The last gear of a small robot's drive must also carry the road wheel. Sizes in mm, measured outward from the housing's split plane.

- Driven by an 11-tooth pinion, module 0.5, 20 degrees, shift +0.55, root diameter 4.25, at 4.5 to 7.0, on an axis 11.25 away. Reduce 3:1. Tooth force up to 7 N.
- A wheel on the pinion's axis fills the room up to 4.5. Another gear, 8.9 in diameter at its top, turns on the steel core and reaches 4.95.
- Inside: steel core with its shoulder at 5.1, then 3.0 in diameter and 6.2 long.
- Bearing: 7.2 hole from 7.1 to 9.4, with a thrust face at 7.1; 42 N.
- Road wheel socket from 12.5 outward: 5.45 over 3.75 flats, 6.4 deep. Six ribs in it leave 5.32 over 3.62, and crush on the shaft to hold the wheel.
- The road wheel carries up to 18 N at 29.9 and takes 40 mN m at stall.

Production is 4,000 a year.

I make gear, journal and wheel shaft one acetal moulding. Torque then goes straight from the teeth to the flats, and the press fit on the steel core carries none of it. Teeth, journal and flats lie in one mould half, so they run true.

The gear has 33 teeth. It runs from 5.1 to 6.9, which clears the wheel below by 0.6 mm, the gear on the core by 0.15 mm and the thrust face by 0.2 mm. Its teeth are long, 1.35 modules above and below the pitch circle, so with the load at the tip the form factor is only about 0.23: 7 N on 1.8 mm of face gives about 34 MPa, about half of what acetal stands.

The journal is 7.0 mm: 42 / (7 x 2.3) = 2.6 MPa. The bore is 2.96 mm for the 3.0 mm core and continues as a hole of about 1.5 mm to the tip.

The shaft is 5.4 mm over 3.7 mm flats and ends at 18.5. Its worst section is at the socket's mouth: 18 x 17.4 = 313 N mm on 10.2 mm³, or 31 MPa, about half of what acetal stands.

CAD program (build123d, mm):

```python
"""Output gear. In one with the shaft end that drives the wheel."""

import functools
import math
from build123d import *

DRAFT = 0.6  # degrees, on deep moulded walls; gear teeth and seats that grip have none
SLOPE = math.tan(math.radians(DRAFT))
BOTH = (1, -1)
SHAFT_D, SHAFT_FLATS, SHAFT_TIP, FLATS_FROM = 5.4, 3.7, 18.5, 12.5
JOURNAL_D = 7.0
JOURNAL_END = 9.7
THRUST_Z = 7.1
MODULE, PRESSURE_ANGLE, BACKLASH = 0.5, 20, 0.04
OUTPUT_WHEEL = (33, 0, 1.35, 1.35)
LEAD_IN = 0.25
SHAFT_PLAY = 0.2
CORE_Z = (-0.9, 5.1)
CORE_END_D = 3.0
CORE_END_L = 6.2
CORE_PRESS = 0.04
CORE_BORE_L = CORE_END_L + 0.2
TIP_HOLE = 1.5


def polar(r, degrees):
    return (r * math.cos(math.radians(degrees)), r * math.sin(math.radians(degrees)))


def section(*points):
    """A half section (radius, height), to be revolved about z."""
    with BuildSketch(Plane.XZ) as sketch:
        with BuildLine():
            Polyline(*points, close=True)
        make_face()
    return sketch.sketch


def double_d(plane, d, flats):
    """A circle with two flats that face the plane's x."""
    with BuildSketch(plane) as sketch:
        Circle(d / 2)
        Rectangle(flats, d + 1, mode=Mode.INTERSECT)
    return sketch.sketch


def teeth(gear, z, turned=0.0):
    """Involute spur teeth at height z; one tooth points along +x, or is turned by that share of a pitch."""
    count, shift, addendum, dedendum = gear
    alpha, pitch_r = math.radians(PRESSURE_ANGLE), MODULE * count / 2
    base_r, tip_r, root_r = pitch_r * math.cos(alpha), pitch_r + MODULE * (addendum + shift), pitch_r - MODULE * (dedendum - shift)
    thickness = MODULE * (math.pi / 2 + 2 * shift * math.tan(alpha)) - BACKLASH
    start_r = max(base_r, root_r)

    def flank(r, side, middle):
        roll = math.acos(min(1, base_r / r))
        return polar(r, middle + side * math.degrees(thickness / 2 / pitch_r + math.tan(alpha) - alpha - math.tan(roll) + roll))

    with BuildSketch(Plane.XY.offset(z)) as sketch:
        with BuildLine():
            for k in range(count):
                middle = (k + turned) * 360 / count
                for side in BOTH:
                    ThreePointArc(*(flank(r, side, middle) for r in (start_r, (start_r + tip_r) / 2, tip_r)))
                    if root_r < start_r:
                        Line(flank(root_r, side, middle), flank(start_r, side, middle))
                Line(flank(tip_r, -1, middle), flank(tip_r, 1, middle))
                Line(flank(root_r, 1, middle), flank(root_r, -1, middle + 360 / count))
        make_face()
    return sketch.sketch


@functools.cache
def shaft_stub():
    """Journal and TT shaft end, 5.4 with flats at 3.7."""
    foot = THRUST_Z - SHAFT_PLAY
    with BuildPart() as stub:
        revolve(section((0, foot), (JOURNAL_D / 2, foot), (JOURNAL_D / 2, JOURNAL_END - 0.3), (JOURNAL_D / 2 - 0.3, JOURNAL_END), (SHAFT_D / 2 + 0.1, JOURNAL_END), (SHAFT_D / 2, FLATS_FROM), (0, FLATS_FROM)), Axis.Z)
        extrude(double_d(Plane.XY.offset(FLATS_FROM), SHAFT_D, SHAFT_FLATS), SHAFT_TIP - FLATS_FROM)
        chamfer(stub.faces().sort_by(Axis.Z)[-1].edges(), 0.4)
    return stub.part


def core_bore(foot):
    """Tight on an end of the steel core and deeper than it, with a lead-in; cored on to the tip."""
    r, floor = (CORE_END_D - CORE_PRESS) / 2, foot + CORE_BORE_L
    return section((0, foot), (r + LEAD_IN, foot), (r, foot + LEAD_IN), (r, floor), (TIP_HOLE / 2, floor), (TIP_HOLE / 2 + (SHAFT_TIP - floor) * SLOPE, SHAFT_TIP), (0, SHAFT_TIP))


low = CORE_Z[1]
with BuildPart() as gear:
    add(shaft_stub())
    extrude(teeth(OUTPUT_WHEEL, low), THRUST_Z - SHAFT_PLAY - low, dir=(0, 0, 1))
    revolve(core_bore(low), Axis.Z, mode=Mode.SUBTRACT)

result = gear.part
```
